A robot track has two parallel top beams, 100 mm high, with their inner faces 800 mm apart and their tops in one plane. I need the piece that ties them together at the posts, which are mostly 850 mm apart.

Measure from the track's middle line and the plane of the beam tops. On one side a flat bar that carries the drive's rack lies on the beam and overhangs its inner face by 76 mm. Your piece has to support that overhang from below, in the same plane. The pinion pushes the rack along the track with up to 8.7 kN, on a line 83 mm inside that face. On the other side, 350 mm from the middle, a cable clip with one M6 screw sits on top.

The beams are mild steel hollow sections, their corners rounded to a 12 mm radius, and the frame is welded. It stands indoors in grinding dust. Twelve go into each track, 480 a year.

The job is a straight strut with a flat top, so I use 80 × 80 × 6 hollow section in S235, sawn square to 800 mm and welded between the beams. It is lower than the beams, so its top can sit flush with theirs and carry the overhanging bar without packing. Along the top, the beams' rounded corners leave a groove at each end, 12 mm wide at the surface and 1.6 mm at the underside of the tube's wall. It is filled with weld, and ground flush where the bar will lie.

If one tube alone took the full 8.7 kN, 83 mm from its end, the bending moment would be 8.7 × 83 × 717 / 800 = 647 N m. With a section modulus of about 38,500 mm³ that is 17 MPa. Strength does not set the size; a square tube also holds the beams against twisting.

The clip gets one M6 thread through the top wall, 50 mm from the end. The 6 mm wall gives it a full diameter of thread. The same hole lets hot air out while the ends are welded shut.

The model, in build123d:

```python
"""Upper cross tube.

x starts at the inner face of the beam on the rack's side, 400 mm from the track's middle line;
z = 0 is the tube's axis, 40 mm below the beam tops.
"""

from collections import namedtuple
from build123d import *

WIDTH = 1100
Tube = namedtuple("Tube", "w h wall r")
BEAM = Tube(150, 100, 8, 12)
CROSS = Tube(80, 80, 6, 9)
CLIP_Y = 350
UNDER = (Align.CENTER, Align.CENTER, Align.MAX)


def bore(places, d, depth):
    with Locations(places):
        Cylinder(d / 2, depth, align=UNDER, mode=Mode.SUBTRACT)


def tube(section, length):
    """Hollow section along +x from the origin."""
    with BuildPart() as part:
        with BuildSketch(Plane.YZ):
            RectangleRounded(section.w, section.h, section.r)
            RectangleRounded(section.w - 2 * section.wall, section.h - 2 * section.wall, section.r - section.wall, mode=Mode.SUBTRACT)
        extrude(amount=length)
    return part.part


CROSS_TOP = Pos(WIDTH / 2 - BEAM.w, 0, CROSS.h / 2)

with BuildPart() as part:
    add(tube(CROSS, WIDTH - 2 * BEAM.w))
    bore(CROSS_TOP * Pos(CLIP_Y, 0, 0), 6, CROSS.wall)  # for a cable clip

result = part.part
```
